A swivel castor under a round robot base needs a seat that bridges the open well in the 4 mm floor plate. From the swivel axis and the floor's top face: the castor's 60 mm square plate bears upward at 46 mm, with four 4.5 mm holes on a 44 mm square turned 30 degrees from the bridge's length, clockwise at two places and anticlockwise at two; the wheel sweeps a 52 mm radius and touches the ground 18 mm off the axis; the floor has M4 threads at ±77 mm along and ±12 mm across; its rim lies 255 mm from the robot's centre, the swivel axis 203 mm, a cover starts at 257 mm, and the bridge lies square to the radius. The battery slides past 54 mm up, the load is 400 N, the place is dry, and four are needed a year.

A top hat bent from one strip of 4 mm steel gives the seat, both legs and both feet without welding. It is laser-cut, tapped and zinc plated.

The legs stand 114 mm apart inside, which leaves 5 mm beside the swinging wheel. The top reaches 50 mm, below the battery's path. Treated as a simple beam 118 mm long and 80 mm wide, it bends with 400 × 118 / 4 + 400 × 18 / 2 = 15,400 N mm, the second term from the wheel's offset. Over 80 × 4² / 6 = 213 mm³ that is 72 MPa, well below the steel's 235.

The top has eight M4 threads, four for each direction of turn, so one piece fits all four places. The feet taper from 80 to 44 mm: a square outer corner would lie 257 mm from the robot's centre, past the rim and against the cover.

The part in CadQuery (millimetres):

```python
"""Caster saddle."""

import math
import cadquery as cq


def both(x, y):
    return [(x, y), (-x, y)]


def four(x, y):
    return both(x, -y) + both(x, y)


CLEAR = {3: 3.4, 4: 4.5, 5: 5.5, 6: 6.6, 8: 9}
FLOOR_Z = 32
FLOOR_T = 4
FLOOR_TOP = FLOOR_Z + FLOOR_T
CASTER_H = 82
CASTER_BOLTS = four(22, 22)
SADDLE_TURN = 30
SADDLE_T, SADDLE_SPAN, SADDLE_L, SADDLE_W, SADDLE_TIP_W, SADDLE_FEET = 4, 114, 172, 80, 44, four(77, 12)


def turned_by(points, angle):
    c, s = math.cos(math.radians(angle)), math.sin(math.radians(angle))
    return [(x * c - y * s, x * s + y * c) for x, y in points]


SADDLE_TAPS = turned_by(CASTER_BOLTS, SADDLE_TURN) + turned_by(CASTER_BOLTS, -SADDLE_TURN)

rise, leg, tip = CASTER_H - FLOOR_TOP, SADDLE_SPAN / 2 + SADDLE_T, SADDLE_L / 2
knee = leg + 2 * SADDLE_T
top = rise + SADDLE_T
inside = leg - SADDLE_T


def is_bend(edge):
    return abs(edge.Center().x) < tip - 1


def is_outer(edge):
    return edge.Center().z < 1 or edge.Center().z > top - 1


saddle = (
    cq.Workplane("XZ")
    .polyline([
        (-tip, SADDLE_T), (-leg, SADDLE_T), (-leg, top), (leg, top), (leg, SADDLE_T), (tip, SADDLE_T),
        (tip, 0), (inside, 0), (inside, rise), (-inside, rise), (-inside, 0), (-tip, 0),
    ])
    .close()
    .extrude(SADDLE_W / 2, both=True)
)

# square bends of inside radius SADDLE_T
saddle = saddle.edges("|Y").filter(lambda e: is_bend(e) and not is_outer(e)).fillet(SADDLE_T)
saddle = saddle.edges("|Y").filter(lambda e: is_bend(e) and is_outer(e)).fillet(2 * SADDLE_T)

for sx, sy in four(1, 1):
    corner = (
        cq.Workplane("XY")
        .polyline([(sx * knee, sy * SADDLE_W / 2), (sx * tip, sy * SADDLE_TIP_W / 2), (sx * tip, sy * SADDLE_W / 2)])
        .close()
        .extrude(SADDLE_T)
    )
    saddle = saddle.cut(corner)

feet = cq.Workplane("XY").pushPoints(SADDLE_FEET).circle(CLEAR[4] / 2).extrude(SADDLE_T)
taps = cq.Workplane("XY").workplane(offset=rise).pushPoints(SADDLE_TAPS).circle(4 / 2).extrude(SADDLE_T)

result = saddle.cut(feet).cut(taps)
```
